- One side of a low guard round a robot's pedestal, which keeps trolley wheels off it.
- Datum: the rear left corner, where the middle lines of the rear and left sides cross at a right angle.
- The rear side is a box section, 150 mm wide and 100 mm high, cut at 45 degrees at that corner.
- The left side should run forward from the corner by at least 500 mm, and then end freely.
- The steel floor plate has two M8 threads on the middle line, 140 and 425 mm from the corner.
- No screw heads may stand up where people step.
- Floor dirt and coolant; 400 a year.

To close the corner, this side takes the same 150 by 100 mm section as its neighbour. I saw it from aluminium box with 3 mm walls, which needs no paint against coolant. One end is mitred at 45 degrees, the other cut square. It is 565 mm long on its middle line, 640 mm outside and 490 mm inside.

The screws clamp only the bottom wall, through 9 mm holes. Above each is a 20 mm hole in the top, through which screw, washer and key go in. The heads lie inside the box, and the top wall isn't squeezed when they are tightened.

The free end stays open, so dirt can be swept or rinsed out. This guard turns slow trolleys aside; a loaded truck would dent it.

CAD program (CadQuery, mm):

```python
"""Left kerb. It runs forward along +x, its outer side toward +y. The origin is the middle of its length and section:
the rear left corner lies at x = -282.5, y = 0, and the floor plate's top at z = -50."""

import cadquery as cq

CLEARANCE = {8: 9}  # ISO 273

KERB_WIDTH, KERB_HEIGHT, KERB_WALL, KERB_X = 150, 100, 3, (-605, -40)  # x of its middle line
KERB_SIDE = KERB_X[1] - KERB_X[0]

length = KERB_SIDE
mitres = (1, 0)

half = KERB_WIDTH / 2
corners = [(s * (length / 2 + mitre * y), y) for s, mitre in zip((-1, 1), mitres) for y in (-s * half, s * half)]
screws = [(s * (length / 2 - 140), 0) for s in (-1, 1)]

kerb = (
    cq.Workplane("XY", origin=(0, 0, -KERB_HEIGHT / 2))
    .polyline(corners)
    .close()
    .extrude(KERB_HEIGHT)
    .cut(cq.Workplane("XY").box(2 * length, KERB_WIDTH - 2 * KERB_WALL, KERB_HEIGHT - 2 * KERB_WALL))
)

# the screws go in through the top, and clamp the floor
kerb = kerb.faces(">Z").workplane(origin=(0, 0, 0)).pushPoints(screws).hole(20, KERB_WALL)
kerb = kerb.faces("<Z").workplane(origin=(0, 0, 0)).pushPoints(screws).hole(CLEARANCE[8], KERB_WALL)

result = kerb
```
